This is the removable underside of a cargo aircraft's body, 40 a year. Coordinates are x aft / y starboard, mm.

- Side seams: z 655 at x 2,500, 535 at 3,400, 798 at 6,100. Lowest point: z 326 at x 3,700.
- M4 nuts on frames: 2,400/±200; 2,915/±130, ±400; 3,675/±160, ±480; 5,350/±210, ±440; 6,110/±280. More lie along the seams, x 3,700 to 5,050.
- Skid tubes, flat ovals of 116 × 56 with the long side tilted 30° in front and 19° at the rear, cross at x 2,510, z 585 and x 5,170, z 555, and stay on. Outside, a cuff is bonded round each leg, over 200 long where it meets the skin.
- Ducts from the battery packs' burst discs, 30 across: 3,094/−400, 3,461/400, 3,244/−355, 3,611/355, 5,564/−330, 5,931/330. The hold's overflow, just as wide: 4,040/−355.
- Leads: 2,720/−230, −120, 200; 3,460/−260; 4,230/−250; 5,900/−240; 6,060/−210; 6,270/−170, 120; 6,470/−150.

The bay between x 2,380 and 2,895 needs air. Frames at x 2,380, 2,895, 3,655, 5,370, 6,130 and 6,384 dam rainwater. Air load: 1.5 kPa.

The belly closes the body and carries only air load, so low mass decides. It is one shell of bakelite, 1.3 mm thick, cured between matched moulds and drawn downward.

A single skin is too thin for the air load where that presses inward. Between the frames at x 3,655 and 5,370 its radius is about 1,850 mm across and 11,400 mm along, and with a modulus of 7 GPa it would buckle at about 0.4 kPa, not 1.5. The bays next to it, x 2,895 to 3,655 and 5,370 to 6,130, would also buckle below 1 kPa. All three therefore have a 5 mm foam core and a 0.8 mm bakelite facing, bonded on inside once the skin is cured; that raises the lowest figure to about 6 kPa. The facing turns down round the foam and keeps the rain out. Both stop about 30 mm short of the frames and their flanges, 34 mm short of the seams and 12 mm short of the notches, and leave a circle 50 mm across free round each hole. The model leaves the foam's room empty.

It must come off with the skids in place. Its sides therefore have notches, 120 mm wide and open at the top, and the panel drops past the tubes. It cannot yet drop past the cuffs, which reach under its skin on both sides of each notch and are bonded on. Their designer is asked to fix each one with a 5 mm bead of sealant round its outer end instead of a bond; once that is cut, the cuff slides off outboard, and the belly can follow. Until the cuffs are changed, this need is not met. A 1 mm gap runs along the seam.

The skin is too thin to countersink, so the screws sit on the surface in plain 4.5 mm holes, square to the skin. The six duct holes and the overflow also stand square to it, so that a flanged outlet lies flat. The ten holes for leads are 16 mm and run straight up.

The six frames make seven bays. Each has an 8 mm drain on the middle line at its low point, about 15 mm from the frame or its flange. The three foam cores would hold rain back at their uphill ends, so there is a drain there too. Two slots of 115 × 22 mm let air into the bay that needs it.

The model, in build123d:

```python
"""Belly."""

import math
from bisect import bisect
from functools import cache
from typing import NamedTuple
from build123d import *

POD_SKIN = 1.3
BOND = 0.1
NACELLE_R = 132
POD_END, POD_PUSHER_Z = 7700, 1412
POD = [
    (2125, 14, 840, 854, 868, 2, 2), (2135, 75, 775, 862, 935, 2, 2), (2175, 165, 685, 890, 1010, 2.1, 2.1), (2300, 325, 550, 940, 1185, 2.3, 2.2), (2600, 482, 420, 1014, 1430, 2.7, 2.5),
    (3100, 590, 338, 1100, 1707, 2.7, 2.5), (3700, 672, 326, 1147, 1920, 2.7, 2.5), (4400, 715, 352, 1170, 2016, 2.7, 2.5), (5100, 703, 421, 1195, 1990, 2.7, 2.5),
    (5800, 616, 585, 1246, 1910, 2.7, 2.5), (6500, 456, 823, 1314, 1815, 2.4, 2.3), (7100, 296, 1052, 1370, 1695, 2.1, 2.1),
    (POD_END, NACELLE_R, POD_PUSHER_Z - NACELLE_R, POD_PUSHER_Z, POD_PUSHER_Z + NACELLE_R, 2, 2),
]
OVAL = [(2560, 890), (2615, 1070), (2850, 1295), (3290, 1558), (3815, 1725), (4345, 1770), (4960, 1725), (5485, 1630), (5885, 1500), (6020, 1340), (5945, 1100), (5700, 875), (5270, 725), (4770, 640), (3915, 600), (3230, 626), (2800, 695), (2615, 780)]
SCREEN_EDGE = [(2050, 1085), (2235, 1105), (2400, 1150), (2570, 1228), (2970, 1447), (3200, 1575), (3340, 1680), (3405, 1790), (3410, 1950)]
BELLY_EDGE = [(2050, 705), (2500, 655), (2900, 565), (3400, 535), (4100, 537), (4800, 580), (5465, 675), (6100, 798), (6500, 872), (6640, 850), (6690, 700)]


def along(rows, at):
    """The row at a place between two rows, on curves that pass through all rows and never overshoot them."""
    k = min(max(bisect([r[0] for r in rows], at) - 1, 0), len(rows) - 2)
    a, b = rows[k], rows[k + 1]
    h = b[0] - a[0]
    t = (at - a[0]) / h

    def slope(j, i):
        near = rows[max(j - 1, 0):j + 2]
        rates = [((q[i] - p[i]) / (q[0] - p[0]), q[0] - p[0]) for p, q in zip(near, near[1:])]
        (p, hp), (q, hq) = rates[0], rates[-1]
        return 3 * (hp + hq) / ((2 * hq + hp) / p + (hq + 2 * hp) / q) if p * q > 0 else 0

    return (at, *((1 + 2 * t) * (1 - t) ** 2 * a[i] + t * (1 - t) ** 2 * h * slope(k, i) + t * t * (3 - 2 * t) * b[i] + t * t * (t - 1) * h * slope(k + 1, i) for i in range(1, len(a))))


def thirds(rule, start, end):
    return [rule(start + (end - start) * k / 3) for k in range(4)]


def curved(rows, last=math.inf):
    """Runs from each row to the next: two rows where the section stays, four where it changes."""
    given = [along(rows, x) for x in sorted({min(r[0], last) for r in rows})]
    return [[a, b] if math.dist(a[1:], b[1:]) < 1e-9 else thirds(lambda at: along(rows, at), a[0], b[0]) for a, b in zip(given, given[1:])]


def on_span(span, t):
    """The point at t on the Bezier curve with these control points."""
    while len(span) > 1:
        span = [tuple(p + (q - p) * t for p, q in zip(a, b)) for a, b in zip(span, span[1:])]
    return span[0]


def through(points):
    """Control points of the cubic through four evenly spaced points."""
    if len(points) == 2:
        return [tuple(p) for p in points]
    weights = ((6, 0, 0, 0), (-5, 18, -9, 2), (2, -9, 18, -5), (0, 0, 0, 6))
    return [tuple(sum(w * v for w, v in zip(row, values)) / 6 for values in zip(*points)) for row in weights]


def crossing(rule, low, high):
    """Where a rising or falling rule passes zero."""
    above = rule(low) > 0
    for _ in range(45):
        middle = (low + high) / 2
        low, high = (middle, high) if (rule(middle) > 0) == above else (low, middle)
    return middle


def outline(section):
    return Wire([Edge.make_bezier(*span) if len(span) > 2 else Edge.make_line(*span) for span in section])


def lofted(runs, section, plane):
    """One solid through the sections of all rows, with a patch for each span of each run."""
    nets = [[[[tuple(plane(row[0]).from_local_coords(p)) for p in span] for span in section(row)] for row in run] for run in runs]
    faces = [Face(outline(nets[0][0])), Face(outline(nets[-1][-1]))]
    for run in nets:
        for spans in zip(*run):
            net = [through(track) for track in zip(*spans)]
            flat = len(net) == 2 and len(run) == 2
            faces.append(Face(Wire.make_polygon([*net[0], *net[1][::-1]])) if flat else Face.make_bezier_surface(net).transform_geometry(Matrix()))
    return Solid(Shell(faces))


def quadrant(half, mid, end, fullness):
    """From the keel or crown to the widest line; a fullness of 2 gives an ellipse."""
    handle = (2 ** (-1 / fullness) - 0.5) * 8 / 3
    return [(0, end), (handle * half, end), (half, mid + handle * (end - mid)), (half, mid)]


def ring(rows, x, wall=0):
    """A hull's section at x, moved in by a wall; x across and y up."""
    now, ahead = along(rows, x), along(rows, x + 0.1)
    inward = [wall * math.hypot(1, (b - a) / 0.1) for a, b in zip(now, ahead)]
    lower, upper = quadrant(now[1] - inward[1], now[3], now[2] + inward[2], now[5]), quadrant(now[1] - inward[1], now[3], now[4] - inward[4], now[6])[::-1]
    return [lower, upper, *([(-y, z) for y, z in span[::-1]] for span in (upper, lower))]


def once(rule):
    """Keeps what a rule gives for a list of rows."""
    kept = cache(lambda rows, *sizes: rule(list(rows), *sizes))
    return lambda rows, *sizes: kept(tuple(rows), *sizes)


@once
def hull(rows, wall=0):
    """A smooth body through the rows; with a wall, the room inside it, which is open where the body ends wide."""
    inset = lambda row, x: 1.2 * wall * max(1 - abs(x - row[0]) / 60, 0) * (row[1] < 20)
    runs = [[(r[0] + inset(rows[0], r[0]) - inset(rows[-1], r[0]),) for r in run] for run in curved(rows)]
    return lofted(runs, lambda row: ring(rows, row[0], wall), Plane.YZ.offset)


@once
def hull_net(rows, start, end, wall):
    """Control points of that body's patches between two rows."""
    return [[through(track) for track in zip(*spans)] for spans in zip(*thirds(lambda at: ring(rows, at, wall), start, end))]


def hull_section(rows, x, wall=0):
    """The section of that body at any x."""
    k = min(bisect([r[0] for r in rows], x), len(rows) - 1)
    start, end = rows[k - 1][0], rows[k][0]
    return [[on_span(track, (x - start) / (end - start)) for track in patch] for patch in hull_net(rows, start, end, wall)]


def half_width(rows, x, z, wall=0):
    lower, upper = hull_section(rows, x, wall)[:2]
    span = upper if z > upper[0][1] else lower
    return on_span(span, crossing(lambda t: on_span(span, t)[1] - z, 0, 1))[0]


def hull_z(rows, x, y, side, wall=0):
    """Height of a hull's top (1) or bottom (-1)."""
    span = hull_section(rows, x, wall)[side > 0]
    return on_span(span, crossing(lambda t: on_span(span, t)[0] - abs(y), 0, 1))[1]


def on_hull(rows, x, y, side):
    """A plane that touches a hull's top or bottom, its z pointing outward."""
    point = lambda x, y: Vector(x, y, hull_z(rows, x, y, side))
    aft, right = point(x + 0.5, y) - point(x - 0.5, y), point(x, y + 0.5) - point(x, y - 0.5)
    return Plane(point(x, y), x_dir=aft, z_dir=aft.cross(right) * side)


def on_flank(rows, x, z, hand):
    """The same for its starboard (1) or port (-1) side."""
    point = lambda x, z: Vector(x, hand * half_width(rows, x, z), z)
    aft, up = point(x + 0.5, z) - point(x - 0.5, z), point(x, z + 0.5) - point(x, z - 0.5)
    return Plane(point(x, z), x_dir=aft, z_dir=up.cross(aft) * hand)


def across(y):
    """The plane of a section along the span, with x aft and z up."""
    return Plane.XZ.offset(-y)


PITCH = {3: 0.5, 4: 0.7, 5: 0.8, 6: 1, 8: 1.25, 10: 1.5, 12: 1.75}
CLEAR = {3: 3.4, 4: 4.5, 5: 5.5, 6: 6.6, 8: 9, 10: 11, 12: 13.5}
UP = (0, 0, 1)
DOWN = (0, 0, -1)
RIGHT = (0, 1, 0)
LEFT = (0, -1, 0)


class Bore(NamedTuple):
    """A hole that is drilled, tapped or reamed; depth is that of its full size."""
    at: tuple
    way: tuple
    d: float
    depth: float
    work: str = "drill"
    blind: bool = False
    countersink: float = 0


def drill_depth(bore):
    """How deep the drill's full diameter goes in a blind hole."""
    return bore.depth + (3 * PITCH[bore.d] if bore.work == "tap" else 0)


def cutters(bores):
    shapes = []
    for bore in bores:
        r = bore.d / 2
        core = r - PITCH[bore.d] / 2 if bore.work == "tap" else r
        end = [(core, bore.depth), (core, drill_depth(bore)), (0, drill_depth(bore) + 0.6 * core)] if bore.blind else [(0, bore.depth)]
        start = -2 if bore.countersink else 0
        corners = list(dict.fromkeys([(0, start), (r, start), (r, bore.depth), *end]))
        shapes.append(Plane(bore.at, z_dir=bore.way) * Solid.revolve(Plane.XZ * Face(Wire.make_polygon(corners)), 360, Axis.Z))
    return shapes


def countersinks(bores):
    """90 degree cones, from a millimetre outside to the inside of the drilled hole."""
    sizes = [(bore, bore.countersink / 2 + 1, bore.d / 2 - 0.5) for bore in bores if bore.countersink]
    return [Solid.make_cone(wide, narrow, wide - narrow, Plane(bore.at, z_dir=bore.way).offset(-1)) for bore, wide, narrow in sizes]


DRAIN_D = 8
DRAIN_OFF = 15
BOWS = {"front": (2510, 585, 30), "rear": (5170, 555, 19)}  # x and z of the cross member, rake of the legs


class Laminate(NamedTuple):
    """A moulded skin: what lies between two bodies on one side of a parting, less its openings, the notches in its rim and what is drilled."""
    outer: Solid
    inner: Solid
    side: Solid
    pull: tuple
    openings: tuple = ()
    notches: tuple = ()
    outline: Solid = None
    bores: tuple = ()


def laminate(form):
    with BuildPart() as piece:
        add(form.outer & (form.side & form.outline if form.outline else form.side))
        as_splines = [cone.transform_geometry(Matrix()) for cone in countersinks(form.bores)]  # like the skin that they cut
        for tools in filter(None, ([form.inner], [*form.openings, *form.notches], cutters(form.bores), as_splines)):
            add(tools, mode=Mode.SUBTRACT)
    return piece.part


def block(x0, x1, y0, y1, z0, z1):
    return Solid.make_box(abs(x1 - x0), abs(y1 - y0), abs(z1 - z0), Plane((min(x0, x1), min(y0, y1), min(z0, z1))))


def through_y(shape, reach=900):
    """An outline in x and z, drawn right across."""
    return Solid.extrude(across(-reach) * Face(shape), (0, 2 * reach, 0))


def beyond(curve, z):
    """All that lies between a seam and the height z."""
    ends = [curve[-1], (curve[-1][0], z), (curve[0][0], z), curve[0]]
    return through_y(Wire([Edge.make_spline(curve), *(Edge.make_line(a, b) for a, b in zip(ends, ends[1:]))]))


def pierce(at, d):
    """A hole through a skin, square to the plane that touches it."""
    return Bore(tuple(at.origin + at.z_dir * 3), tuple(-at.z_dir), d, 12)


def floor_drains(rows, spots):
    """On a hull's middle line."""
    return [pierce(on_hull(rows, x, 0, -1), DRAIN_D) for x in spots]


@cache
def pod_body(wall=0):
    return hull(POD[:-1] + [(POD_END + wall, *along(POD, POD_END + wall)[1:])], wall)


@cache
def seam_edge(name):
    return Edge.make_spline({"oval": OVAL, "screen": SCREEN_EDGE, "belly": BELLY_EDGE}[name], periodic=name == "oval")


def inside_seam(name, by, count=48):
    """Evenly spaced points so far toward the panel from its seam, in x and z."""
    edge, way = seam_edge(name), 1 if name == "screen" else -1
    return [tuple(edge @ t + Vector(0, 0, way * by).cross(edge % t))[:2] for t in (k / count for k in range(count + (name != "oval")))]


PANEL_GAP = 1
BLADE_AERIALS = [(5900, -240), (6060, -210), (6470, -150), (3460, -260), (4230, -250), (2720, -230)]
ALTIMETER_AT, CAMERA_AT, ARMING_AT = (6270, -170), (6270, 120), [(2720, 200), (2720, -120)]
DUCT_D, OUTLETS = 30, {"lower": (0, 400), "upper": (150, 355), "rear": (0, 330)}  # of the packs' vents: x from the pack's middle, y
LOUVRE, LOUVRES, DRAIN_AT = (115, 22), [(2490, -137), (2490, -205)], (4040, -355)  # the avionics bay's two air slots; the hold's overflow
BELLY_CORE, BELLY_FACING = 5, 0.8  # foam and inner laminate in the three bays where a single skin would buckle
PAD_SEAM, PAD_NOTCH, PAD_HOLE = 34, 12, 25  # they stay this far from the seam, the notches and the middle of each hole


def outlet_seat(deck, hand):
    dx, y = OUTLETS[deck]
    return on_hull(POD, DECKS[deck][0] + PACK_X[hand < 0] + dx, -hand * y, -1)


def outlet_seats():
    return [*(outlet_seat(deck, hand) for deck in OUTLETS for hand in (1, -1)), on_hull(POD, *DRAIN_AT, -1)]


def belly_pad(start, end, edge, depth):
    """All that lies in one bay outside a depth under the skin, clear of frames, seam, notches and holes, and moved in by an edge."""
    spots = [*BLADE_AERIALS, *((at.origin.X, at.origin.Y) for at in outlet_seats())]
    holes = [Solid.make_cylinder(PAD_HOLE + edge, 1200, Plane((x, y, 0))) for x, y in spots]
    past = PAD_NOTCH + edge
    notches = [block(x - 60 - past, x + 60 + past, -850, 850, z - 46 - past, 900) for x, z, _ in BOWS.values()]
    ends = [block(1900, start + 2 * DRAIN_OFF + edge, -950, 950, 0, 1000), block(end - 2 * DRAIN_OFF - edge, 6900, -950, 950, 0, 1000)]
    room = hull(POD[3:-1], depth)  # without the pod's ends, which are too narrow for it
    return beyond(inside_seam("belly", PAD_SEAM + edge, 96), 100).cut(*ends).cut(*holes, *notches).cut(room)


def belly_form():
    notches = [block(x - 60, x + 60, -850, 850, z - 46, 900) for x, z, _ in BOWS.values()]
    openings = [Solid.make_cylinder(8, 1200, Plane((x, y, 0))) for x, y in (*BLADE_AERIALS, ALTIMETER_AT, CAMERA_AT, *ARMING_AT)]
    openings += [Solid.extrude(Pos(*spot) * SlotOverall(*LOUVRE).face(), (0, 0, 600)) for spot in LOUVRES]
    outlets = [pierce(at, DUCT_D) for at in outlet_seats()]
    low_points = [x - way * DRAIN_OFF for name, (x, way, *_) in POD_FRAMES.items() if name != "tail"] + [HOLD_BAY[0] + DRAIN_OFF]  # one in each bay
    bays = (PACK_BAY, HOLD_BAY, AFT_BAY)
    low_points += [PACK_BAY[0] + DRAIN_OFF, HOLD_BAY[1] - DRAIN_OFF, AFT_BAY[1] - DRAIN_OFF]  # and one uphill of each core
    inner = pod_body(POD_SKIN).cut(*(belly_pad(*bay, 0, POD_SKIN + BELLY_CORE + BELLY_FACING) for bay in bays))
    openings += [core for bay in bays for core in (belly_pad(*bay, BELLY_FACING, POD_SKIN + BELLY_CORE) & pod_body(POD_SKIN)).solids()]  # closed rooms, filled with foam
    return Laminate(pod_body(), inner, beyond(inside_seam("belly", PANEL_GAP, 96), 100).cut(*notches), (0, 0, -1), tuple(openings), bores=panel_bores("Belly") + outlets + floor_drains(POD, low_points))


@cache
def make_belly():
    return laminate(belly_form())


FOOT_Z = -78
MOUNT_T = 12
SINK = (250, 124, 10)  # between its frames, across, base
POD_WEB = 3.5
POD_FLANGE = 35
FLOOR_Z = 720
DECKS = {"lower": (2880, FLOOR_Z), "upper": (2880, 1095), "rear": (5350, 900)}  # where the rails begin, and their top
PACK_X = (214, 581)
POD_FRAMES = {
    "nose": (2380, 1, [(230, 780, 1130)], ["keel"]),
    "battery": (2895, 1, [(350, 760, 1010), (440, 1120, 1330), (250, 1380, 1500), (240, 470, 580)], ["keel", "lower", "upper"]),
    "front cargo": (3655, 1, [(350, 760, 1010), (520, 1120, 1400), (260, 1450, 1760), (330, 430, 580)], ["keel", "lower", "upper", "roof"]),
    "rear cargo": (5370, -1, [(350, 750, 840), (520, 940, 1190), (260, 1570, 1730), (85, 600, 690)], ["keel", "lower", "rear", "roof"]),
    "rear": (6130, -1, [(400, 940, 1400), (260, 1450, 1690), (130, 750, 860)], ["rear"]),
    "inverter": (6130 + SINK[0] + POD_WEB, -1, [(320, 1040, 1400), (200, 1450, 1680), (120, 870, 980)], []),
    "tail": (POD_END + FOOT_Z - MOUNT_T - BOND, -1, [], []),
}
PANEL_SCREWS = {
    "Starboard panel": (RIGHT, {"battery": (720, 1000, 1290), "front cargo": (650, 990, 1320, 1640), "rear cargo": (790, 1070, 1340, 1610)}),
    "Fore panel": (LEFT, {"battery": (720, 1000, 1290), "front cargo": (650, 1150, 1450, 1640)}),
    "Aft panel": (LEFT, {"rear cargo": (790, 1070, 1340, 1610)}),
    "Nose panel": (UP, {"nose": (-120, 120), "battery": (-400, -140, 140, 400)}),
    "Belly": (DOWN, {"nose": (-200, 200), "battery": (-400, -130, 130, 400), "front cargo": (-480, -160, 160, 480), "rear cargo": (-440, -210, 210, 440), "rear": (-280, 280)}),
}
PANEL_SCREW_X = 20  # from a frame's outer face
LAND_SCREW = 13
LAND_PITCH = 300
FORE_BAY, PACK_BAY = (2400, POD_FRAMES["battery"][0] - 1), (POD_FRAMES["battery"][0] + POD_FLANGE + 1, POD_FRAMES["front cargo"][0] - 1)
HOLD_BAY, AFT_BAY = (POD_FRAMES["front cargo"][0] + POD_FLANGE + 1, POD_FRAMES["rear cargo"][0] - POD_FLANGE - 1), (POD_FRAMES["rear cargo"][0] + 1, 6090)
LOW, HIGH, WHOLE = (400, 1100), (1100, 2000), (400, 2000)
LANDS = {
    "fore": ("oval", FORE_BAY, WHOLE, "Starboard panel", "Fore panel"), "aft": ("oval", AFT_BAY, WHOLE, "Starboard panel", "Aft panel"),
    "upper bay": ("oval", PACK_BAY, HIGH, "Starboard panel", "Fore panel"), "lower bay": ("oval", PACK_BAY, LOW, "Starboard panel", "Fore panel"),
    "upper hold": ("oval", HOLD_BAY, HIGH, "Starboard panel", None), "lower hold": ("oval", HOLD_BAY, LOW, "Starboard panel", None),
    "belly": ("belly", (HOLD_BAY[0], 5050), LOW, "Belly", "Belly"), "nose": ("screen", (PACK_BAY[0], 3500), HIGH, "Nose panel", "Nose panel"),
}


def panel_seats(name, frame):
    """Planes that touch the pod at a panel's screws on one frame, z outward."""
    way, spots = PANEL_SCREWS[name]
    x = POD_FRAMES[frame][0] + POD_FRAMES[frame][1] * PANEL_SCREW_X
    return [on_flank(POD, x, at, way[1]) if way[1] else on_hull(POD, x, at, way[2]) for at in spots.get(frame, ())]


@cache
def land_seats(name, hand):
    """The same on a land, a strip behind the seam that carries nuts."""
    seam, (x0, x1), (z0, z1), *_ = LANDS[name]
    spots = inside_seam(seam, LAND_SCREW, round(seam_edge(seam).length / (LAND_PITCH / 2 if seam == "screen" else LAND_PITCH)))
    return [on_flank(POD, x, z, hand) for x, z in spots if x0 + 20 < x < x1 - 20 and z0 < z < min(z1, along(POD, x)[4] - 25)]


def panel_screws(name):
    on_lands = [at for land, row in LANDS.items() for hand, carried in zip((1, -1), row[3:]) if carried == name for at in land_seats(land, hand)]
    return [at for frame in POD_FRAMES for at in panel_seats(name, frame)] + on_lands


def panel_bores(name):
    return [pierce(at, CLEAR[4]) for at in panel_screws(name)]


result = make_belly()
```
